We need the funnel into which a shop assistant pours mixed coins. It guides them into a bowl below and must lift out without tools. Measure from the machine's vertical axis, at the top surface.

- Seat: a D-shaped collar, radius 106 mm, flat 62.5 mm forward, corners 6 mm, 16 mm deep. Four ears, 13.5 mm down, reach in to radius 96.5 mm at ±70° and ±135° from the front. Ribs 2.5 mm down reach 2.5 mm in from the collar wall.
- Bowl: its rim lies 71 mm down at the axis and falls 8° to the rear. Its opening runs from 6 to 110 mm behind the axis, and is 108 mm wide at 36 mm back. The coin track under it falls 30° to the rear.
- Coins: 30 N, at least 0.5 litre. They slide on a smooth slope above about 22°.

Top flush with the housing. 20,000 a year.

Coins must slide without help, so the funnel is moulded in ABS against a polished mould half. Straight walls run from the D-shaped mouth to a smaller D-shaped throat. The front falls at 38°. The front corners are the shallowest, at about 29°, still above the 22° needed.

The throat has a radius of 30 mm and is centred 38 mm behind the axis. It tilts 30°, like the track, and its lower edge hangs about 8 mm inside the bowl's rim, so coins can't slip out behind it. The funnel holds roughly 0.8 litre.

The throat's front edge stands about 16 mm above the bowl's rim, so with no more than that, coins that back up into the funnel would spill over the bowl's front. A skirt, 1.8 mm thick at the sides and 1.6 mm at the front, therefore hangs from the throat's front and sides to 80 mm below the top, which is 8 mm below the rim at the front. It has about 1° of draft and clears the rim by about 1.8 mm. The throat's size and place follow from this: with a radius of 32 mm, centred 36 mm back, the skirt would overlap the rim by about 1.7 mm, and 5 mm further back the funnel's wall would touch the rear ears. As it is, the wall clears them by about 0.7 mm.

A lip 2.5 mm thick fits the collar with 0.3 mm of play and rests on the ribs. Four thin legs, 1.4 mm at the root, stand on the ears. Nothing is fastened: the hopper lifts straight out. The mouth's inner edge is rounded to 4 mm.

The part in FreeCAD (millimetres):

```python
"""Hopper. z runs up the machine's vertical axis, with the top surface at z = 258; the front faces -x."""

import FreeCAD as App
import Part
from FreeCAD import Vector
from math import cos, radians, sin, sqrt, tan

WALL, GAP = 2.5, 0.3  # all mouldings
TOP = 258
RIM_R = 4
SEAM_R, SEAM_FLAT, LIP_W, COLLAR_H = 106, 62.5, 5.5, 16
THROAT_AT, THROAT_R, THROAT_FLAT = (38, 0, 188), 30, 28  # clears the bowl's rim and the rear ears
SKIRT_Z, SKIRT_T = 178, 1.8  # its foot lies below the bowl's rim, so that coins can't spill over the front
HOPPER_LEGS = (135, -135, 70, -70)
TILT = 30
THROAT = App.Placement(Vector(*THROAT_AT), App.Rotation(Vector(0, 1, 0), TILT))


def polar(r, angle, z=0):
    return Vector(-r * cos(radians(angle)), -r * sin(radians(angle)), z)


def lift(z):
    return App.Placement(Vector(0, 0, z), App.Rotation())


def dee(r, flat, corner, place):
    """A circle with a flat toward the front."""
    x = corner - flat
    centre = Vector(x, sqrt((r - corner) ** 2 - x * x), 0)
    on_arc = centre * (r / (r - corner))
    on_flat = Vector(-flat, centre.y, 0)
    middle = centre + (on_arc + on_flat - centre * 2).normalize() * corner
    (arc0, mid0, flat0), (arc1, mid1, flat1) = [
        [Vector(p.x, side * p.y, 0) for p in (on_arc, middle, on_flat)] for side in (-1, 1)
    ]
    outline = Part.Wire([
        Part.Arc(arc0, Vector(r, 0, 0), arc1).toShape(),
        Part.Arc(arc1, mid1, flat1).toShape(),
        Part.LineSegment(flat1, flat0).toShape(),
        Part.Arc(flat0, mid0, arc0).toShape(),
    ])
    outline.Placement = place
    return outline


def rib(start, end, depth, root=1.6, angle=0.6):
    """A rib that hangs by depth and narrows on the way down."""
    run = end - start
    along = Vector(run).normalize()
    across = Vector(0, 0, 1).cross(along)
    sections = []
    for drop in (0, depth):
        inset = drop * tan(radians(angle))
        middle = (start + end) * 0.5 - Vector(0, 0, drop)
        u = along * (run.Length / 2 - inset)
        v = across * (root / 2 - inset)
        sections.append(
            Part.makePolygon([middle - u - v, middle + u - v, middle + u + v, middle - u + v, middle - u - v])
        )
    return Part.makeLoft(sections, True, True)


def funnel(grow=0):
    rim = dee(SEAM_R - LIP_W + 1.3 * grow, SEAM_FLAT - LIP_W + 1.3 * grow, 6 + grow, lift(TOP))
    throat = dee(THROAT_R + grow, THROAT_FLAT + grow, 6 + grow, THROAT * lift(-0.8 * grow))
    return Part.makeLoft([rim, throat], True, True)


def skirt(grow=0):
    """The throat, carried 30 mm down with about 1 degree of draft."""
    top, foot = [
        dee(THROAT_R + grow - inset, THROAT_FLAT + grow - inset, 6 + grow, lift(-drop) * THROAT)
        for inset, drop in ((0, 0), (0.6, 30))
    ]
    return Part.makeLoft([top, foot], True, True)


plate = Part.Face(dee(SEAM_R - GAP, SEAM_FLAT - GAP, 6, lift(TOP)))
hopper = plate.extrude(Vector(0, 0, -WALL)).fuse(funnel(WALL)).removeSplitter()
for a in HOPPER_LEGS:
    hopper = hopper.fuse(
        rib(polar(SEAM_R - 20, a, TOP - 1), polar(SEAM_R - 1, a, TOP - 1), COLLAR_H - WALL - 1, 1.4)
    )

# the skirt ends level, and so runs only round the throat's front and sides
above_foot = Part.makeBox(2 * SEAM_R, 2 * SEAM_R, TOP - SKIRT_Z, Vector(-SEAM_R, -SEAM_R, SKIRT_Z))
hopper = hopper.fuse(above_foot.common(skirt(SKIRT_T)))
hopper = hopper.cut(funnel()).cut(skirt()).removeSplitter()

top_face = max(hopper.Faces, key=lambda f: f.CenterOfMass.z)
rim_edges = min(top_face.Wires, key=lambda w: w.Length).Edges
result = hopper.makeFillet(RIM_R, rim_edges)
Part.show(result)
```
